- Short upright at the root of a swinging arm that carries an operator's control box.
- Datum: the centre of its foot, which is welded to a stainless disc 84 mm in diameter with a 26 mm hole.
- At the top it meets a horizontal beam, whose axis is 192.5 mm above the foot. The beam is a stainless square tube, 57.15 mm with a 3 mm wall, its end cut at 45°.
- Two leads, 8 and 6 mm thick, must pass inside from foot to beam.
- Load: 20 kg hanging 462 mm out, plus a person leaning on it with 200 N.
- In full view at the front of the machine, wiped daily.
- 40 a year.

The beam's mitred end asks for its twin, so I use the same 57.15 mm square 304 tube with a 3 mm wall. It is sawn square at the foot and at 45° at the top. The cut crosses the axis at 192.5 mm, which makes the outer side 221 mm long and the inner one 164. The corner closes with no end plate, and the leads turn through it inside.

The foot fits its disc: across the rounded corners the tube measures about 78 mm, so the 84 mm disc leaves a narrow ledge for the weld.

The load bends it by (196 + 200) × 0.462 = 183 N m. The tube's section modulus is 10,800 mm³, so the stress is 17 MPa. A thinner wall would carry that too, but it wouldn't match the beam at the mitre.

The part in CadQuery (millimetres):

```python
"""Swing riser."""

import cadquery as cq

T10 = 9.53
HEIGHT = 2000
POST_W = 57.15
POST = (POST_W, POST_W, 3)
SWING_Z = 2350
SWIVEL = (72, 70)
SWIVEL_CAP = (84, 8)
COUPLING_H = 2 * SWIVEL[1] + SWIVEL_CAP[1]


def box_section(width, height, wall, amount):
    outer = cq.Workplane("XY").rect(width, height).extrude(amount)
    inner = cq.Workplane("XY").rect(width - 2 * wall, height - 2 * wall).extrude(amount)
    return outer.edges("|Z").fillet(wall + 1).cut(inner.edges("|Z").fillet(1))


length = SWING_Z - HEIGHT - T10 - COUPLING_H
mitre = (
    cq.Workplane("XZ")
    .polyline([(-POST_W, length + POST_W), (POST_W, length - POST_W), (POST_W, length + POST_W)])
    .close()
    .extrude(POST_W, both=True)
)
tube = box_section(*POST, length + POST_W).cut(mitre)

result = tube
```
